Design the piece that grips a landing-leg boom between the two hub plates of a camera gimbal. Each boom is gripped at two places 34 mm apart.

Measured from the boom's axis:
- The boom is a thin carbon tube, 25 mm outside and 23 mm inside. It must not be crushed out of round.
- The hub plates' inner faces lie 15 mm above and below.
- M3 screws run through both plates, 15.5 mm to each side, and are tightened to 1.1 N m.
- A window in the plates, 24 mm long, lies midway between the two gripping places.
- In a firm landing the foot pushes up with 136 N, 308 mm beyond the outer grip. That puts about 1.4 kN on the outer grip.

Outdoor use. Gimbals: 300 a year with two booms each, so 1,200 gripping places.

A one-piece saddle under a plate would press the tube from two sides and flatten it. Two equal halves with a full 25 mm bore close round it instead, and the plates' own screws draw them together. A gap of 0.5 mm between the halves ensures that they grip before they meet.

The screws press harder than the landing. At 1.1 N m each draws about 1.8 kN, so a pair puts 3.7 kN on 25 × 8 mm, or 18 MPa on the carbon, and the landing load of 1.4 kN adds up to 7 MPa. Half of the screws' force runs down each side of the tube, through 8 × 1 mm of wall, which makes 230 MPa. That is about all that carbon bears across its fibres, so a tube with lengthwise fibres alone could crush. The boom must be a wrapped tube with about a third of its fibres running round it; then 8 mm of width is enough. It also fits beside the window in the plates. Above the tube 2.5 mm of metal remains, backed by the plate.

The screw holes are 3.4 mm, which leaves 1.3 mm between hole and tube. Moving the screws 1.5 mm closer would break into the bore. The flanks slope in toward the split, where little metal is needed.

The section is constant along the boom, so the part is milled in profile from 6061 and drilled from the plate side. Both halves are the same piece.

CAD program (CadQuery, mm):

```python
"""Boom clamp."""

import cadquery as cq

CLEAR = {2: 2.2, 2.5: 2.9, 3: 3.4}
BIG_TUBE = 25
BELL_FACE = -10.5
HOUSING_FACE = -40.5
HUB_GAP = BELL_FACE - HOUSING_FACE
CLAMP_W = 8
CLAMP_PITCH = 31
CLAMP_WAIST = 7
CLAMP_GAP = 0.5


def both_sides(*half):
    """Corners at +x, then their mirror images."""
    return [*half, *[(-x, y) for x, y in reversed(half)]]


# one half; the boom runs along x
clamp = (
    cq.Workplane("YZ")
    .polyline(
        both_sides(
            (CLAMP_PITCH / 2 - 0.5, CLAMP_GAP / 2),
            (CLAMP_PITCH / 2 + 3.2, CLAMP_WAIST),
            (CLAMP_PITCH / 2 + 3.2, HUB_GAP / 2),
        )
    )
    .close()
    .extrude(CLAMP_W / 2, both=True)
)
clamp = (
    clamp.edges("|X")
    .filter(lambda e: abs(e.Center().z - CLAMP_WAIST) < 0.01)
    .fillet(4)
)
clamp = clamp.edges("|X and >Z").fillet(1)
clamp = clamp.cut(cq.Workplane("YZ").circle(BIG_TUBE / 2).extrude(CLAMP_W, both=True))
clamp = (
    clamp.faces(">Z")
    .workplane(origin=(0, 0, HUB_GAP / 2))
    .rarray(1, CLAMP_PITCH, 1, 2)
    .hole(CLEAR[3])
)

result = clamp
```
